- A spacer for the long M8 bolt of a towing eye, which passes through a foam hull.
- Stack to be bridged, from the top: plastic plate 6 mm, foam 55 mm, plastic plate 6 mm. Both plates will be bored to suit the spacer.
- Its upper end meets the eye's collar, 20 mm across. Its lower end meets a washer of 24 mm outside and 8.4 mm bore.
- The bolt is tightened to 10 N m, about 6 kN, and must keep that preload for years. Plastic and foam would creep under it.
- The rope pulls sideways with 650 N, 18.5 mm above the upper end. The joint there must not open.
- Wet with river or brackish water, and never dried.
- Yearly need: 600.

Only metal keeps 6 kN of preload for years, and in standing water it should be 316 stainless. Standard 12 x 1.5 mm tube would need only cutting and facing, but it is mostly sold soft, and too weak here, as the last sum shows. The spacer is therefore turned from cold-drawn 12 mm bar and drilled through at 9 mm.

The 9 mm bore clears the M8 bolt by 0.5 mm all round. The length is 67 mm, the whole stack of 6 + 55 + 6, so collar and washer close on steel and the plates carry none of the preload.

A 0.3 mm chamfer on the outer edges helps the spacer through the plates and leaves 38 mm² at each end: 6,000 N / 38 mm² is about 156 MPa, which 316 bears.

The rope's moment is 650 N x 18.5 mm = 12 N m. The ring-shaped end stays fully shut up to about 6,000 N x 2.3 mm = 14 N m. At full pull one edge is pressed with about 290 MPa. Soft 316 yields at about 200 MPa: its end would be crushed there and the bolt would lose preload. The bar must therefore be ordered cold-drawn, with a yield of at least 350 MPa, and the joint is to be proof-tested.

The model, in CadQuery:

```python
"""Eye post. It passes through anchor plate and backing plate, so that the tow eye is drawn down on steel alone"""

import cadquery as cq

seat_z = 78  # top of the foam, under the upper plate
backing_z = 17
backing_t = 6
post_z = backing_z + backing_t
post_l = seat_z - post_z
anchor_t = 6
eye_post_d = 12
eye_post_bore = 9
eye_post_edge = 0.3
eye_post_l = backing_t + post_l + anchor_t
length = eye_post_l
d = eye_post_d
bore = eye_post_bore
edge = eye_post_edge

sleeve = (
    cq.Workplane("XY")
    .circle(d / 2)
    .extrude(length)
    .edges("%CIRCLE")
    .chamfer(edge)
    .faces(">Z")
    .workplane()
    .hole(bore)
)

result = sleeve
```
